Every joint of a six-legged robot has a servo whose output drives a fork; the fork's far ear runs on an idler behind the case. Ninety forks a year, all alike.

Heights are along the joint axis from the servo's back:

- Drive horn: face at 43.3 mm, boss 8.9 × 0.6 mm.
- Idler: face at -6.8 mm, boss 8.9 × 1.1 mm.
- Both have two M2 threads on a 14 mm circle, across the fork.
- The fork's back lies 22 mm from the axis. There it meets a second fork, turned 90°, or a bracket with four M2 clearance holes on an 8 mm square and two 2 mm pin holes at opposite corners of a 13 mm square, all centred at height 13.2 mm.
- Servo nose and lead sweep a 17.3 mm radius inside it.
- Torque: 0.42 N m lasting, 0.85 N m at stall. Side load at the idler: 18 N.

Ninety a year suits laser and brake. I use 1.21 mm 5052-H32, which folds at an inside radius of one thickness.

The strip is 21 mm wide with round ears. The horn's ear steps outward at 45° above the web. Two 5 mm lips stiffen the web; their inner edges stay 19.4 mm from the axis, clear of the sweeping lead. Relief slots end the lips and leave a neck 14.8 mm wide. All the torque passes the upper one: 420 N mm / (14.8 × 1.21² / 3) = 58 MPa of shear. A stall doubles that to about 118 MPa, where the sheet's surface begins to yield, so there is nothing in hand beyond it.

Folding can't align two bores 50 mm apart, so the 9 mm ear bores are reamed in line afterwards. The bosses centre the ears; the M2 screws clamp them and pass on the torque.

The web's pins lie on one diagonal. Two forks set back to back and turned 90° bring those holes together again, so one pattern serves both joints.

CAD program (FreeCAD, mm):

```python
"""Fork. Spans a servo from horn to idler; the horn's ear is joggled outward, and two lips stiffen the web."""

import math

import FreeCAD as App
import Part
from FreeCAD import Vector

PLATE = 1.52
THIN = 1.21
M2 = 2
M2_CLEAR = 2.4
PAN_HEAD = {2: (4, 1.6), 3: (5.6, 2.4)}  # ISO 7045: across, high
PIN_D = 2
HORN_TOP = 43.3
EAR_CIRCLE, EAR_BORE = 14, 9  # two M2 screws in horn and idler; the bore of a fork's ear
HORN_PILOT = 0.6
IDLER_T = 3
FORK_LIFT = HORN_PILOT + 0.1  # room for the idler to pass the case screws' heads while the other ear rides over the horn's boss
IDLER_FACE = -PLATE - PAN_HEAD[M2][1] - FORK_LIFT - IDLER_T
FORK_W, FORK_REACH, JOGGLE = 21, 22, 10
FORK_TOP, FORK_BOTTOM = HORN_TOP + THIN, IDLER_FACE - THIN
WEB_TOP = FORK_TOP - JOGGLE
WEB_MID = (WEB_TOP + FORK_BOTTOM) / 2
WEB_PITCH, PIN_PITCH = 8, 13  # four M2 screws on a square, and two spring pins on the diagonal of a larger one
LIP_H, LIP_FROM, LIP_TO = 5, -2, 31.5  # stiffening lips along the web
RELIEF_W, RELIEF_Y = 1.5, 7.4  # bend reliefs at the lips' ends
LIP_HOLE, LIP_HOLE_IN, LIP_HOLES = 1.5, 3.4, (WEB_MID, WEB_MID + 12)
INDEX_HOLE, INDEX_ANGLES = 1.3, (0, 135, 180, 225)
EAR_SCREWS = [(0, -EAR_CIRCLE / 2), (0, EAR_CIRCLE / 2)]
WEB_SCREWS = [(y * WEB_PITCH / 2, WEB_MID + z * WEB_PITCH / 2) for y in (-1, 1) for z in (-1, 1)]
WEB_PINS = [(side * PIN_PITCH / 2, WEB_MID + side * PIN_PITCH / 2) for side in (-1, 1)]


def line(a, b):
    return Part.LineSegment(a, b).toShape()


def path(points):
    """Lines and arcs in turn, from a line to a line; each arc takes three points."""
    edges = [line(points[0], points[1])]
    for i in range(1, len(points) - 1, 3):
        edges.append(Part.Arc(points[i], points[i + 1], points[i + 2]).toShape())
        edges.append(line(points[i + 2], points[i + 3]))
    return edges


def between(one, other):
    """The face between two paths that run the same way."""
    back = other[::-1]
    return Part.Face(Part.Wire(path(one) + [line(one[-1], back[0])] + path(back) + [line(back[-1], one[0])]))


def bent(corners, t):
    """The section of a strip whose outer face runs through these corners, turning left at each."""
    points = [Vector(x, y, 0) for x, y in corners]
    lefts = [Vector(a.y - b.y, b.x - a.x, 0).normalize() for a, b in zip(points, points[1:])]
    sides = []
    for r in (2 * t, t):  # outer face, inner face
        side = [points[0] + lefts[0] * (2 * t - r)]
        for p, m, n in zip(points[1:-1], lefts, lefts[1:]):
            centre = p + (m + n) * (2 * t / (1 + m.dot(n)))
            side += [centre - m * r, centre - (m + n).normalize() * r, centre - n * r]
        side.append(points[-1] + lefts[-1] * (2 * t - r))
        sides.append(side)
    return between(*sides)


def ear_holes(bore=EAR_BORE):
    """A fork's ear: the bore for the boss of horn or idler, two screw holes and four index holes."""
    holes = [(0, 0, bore)]
    holes += [(x, y, M2_CLEAR) for x, y in EAR_SCREWS]
    for angle in INDEX_ANGLES:
        a = math.radians(angle)
        holes.append((EAR_CIRCLE / 2 * math.cos(a), EAR_CIRCLE / 2 * math.sin(a), INDEX_HOLE))
    return [Part.makeCylinder(d / 2, FORK_TOP - FORK_BOTTOM, Vector(x, y, FORK_BOTTOM)) for x, y, d in holes]


tip, edge = -FORK_W / 2, FORK_W / 2
end = tip - 1  # the strip runs past the ears until they are rounded
section = bent([(end, FORK_BOTTOM), (FORK_REACH, FORK_BOTTOM), (FORK_REACH, WEB_TOP), (FORK_REACH - JOGGLE, FORK_TOP), (end, FORK_TOP)], THIN)
section = section.rotated(Vector(0, 0, 0), Vector(1, 0, 0), 90).translated(Vector(0, -edge, 0))
fork = section.extrude(Vector(0, FORK_W, 0))

# round ears
outline = Part.Wire([
    Part.Arc(Vector(0, edge, FORK_BOTTOM), Vector(tip, 0, FORK_BOTTOM), Vector(0, -edge, FORK_BOTTOM)).toShape(),
    line(Vector(0, -edge, FORK_BOTTOM), Vector(FORK_REACH, -edge, FORK_BOTTOM)),
    line(Vector(FORK_REACH, -edge, FORK_BOTTOM), Vector(FORK_REACH, edge, FORK_BOTTOM)),
    line(Vector(FORK_REACH, edge, FORK_BOTTOM), Vector(0, edge, FORK_BOTTOM)),
])
fork = fork.common(Part.Face(outline).extrude(Vector(0, 0, FORK_TOP - FORK_BOTTOM)))

# room for the lips, and their reliefs
relief_mid = RELIEF_Y + RELIEF_W / 2  # centre of a relief's round end
ends = []
for z, far in ((LIP_FROM, LIP_FROM - RELIEF_W), (LIP_TO, LIP_TO + RELIEF_W)):
    mid = (z + far) / 2
    ends.append([Vector(FORK_REACH, y, h) for y, h in (
        (-edge, far), (-relief_mid, far), (-RELIEF_Y, mid), (-relief_mid, z),
        (relief_mid, z), (RELIEF_Y, mid), (relief_mid, far), (edge, far),
    )])
fork = fork.cut(between(*ends).extrude(Vector(-THIN, 0, 0)))

lips = bent([(FORK_REACH - LIP_H, -edge), (FORK_REACH, -edge), (FORK_REACH, edge), (FORK_REACH - LIP_H, edge)], THIN)
lips = lips.translated(Vector(0, 0, LIP_FROM)).extrude(Vector(0, 0, LIP_TO - LIP_FROM))
fork = fork.fuse(lips).removeSplitter()

holes = ear_holes()
for places, d in ((WEB_SCREWS, M2_CLEAR), (WEB_PINS, PIN_D)):
    for y, z in places:
        holes.append(Part.makeCylinder(d / 2, THIN, Vector(FORK_REACH, y, z), Vector(-1, 0, 0)))
for z in LIP_HOLES:
    holes.append(Part.makeCylinder(LIP_HOLE / 2, FORK_W, Vector(FORK_REACH - LIP_HOLE_IN, -edge, z), Vector(0, 1, 0)))
fork = fork.cut(holes)

result = fork.removeSplitter()
Part.show(result)
```
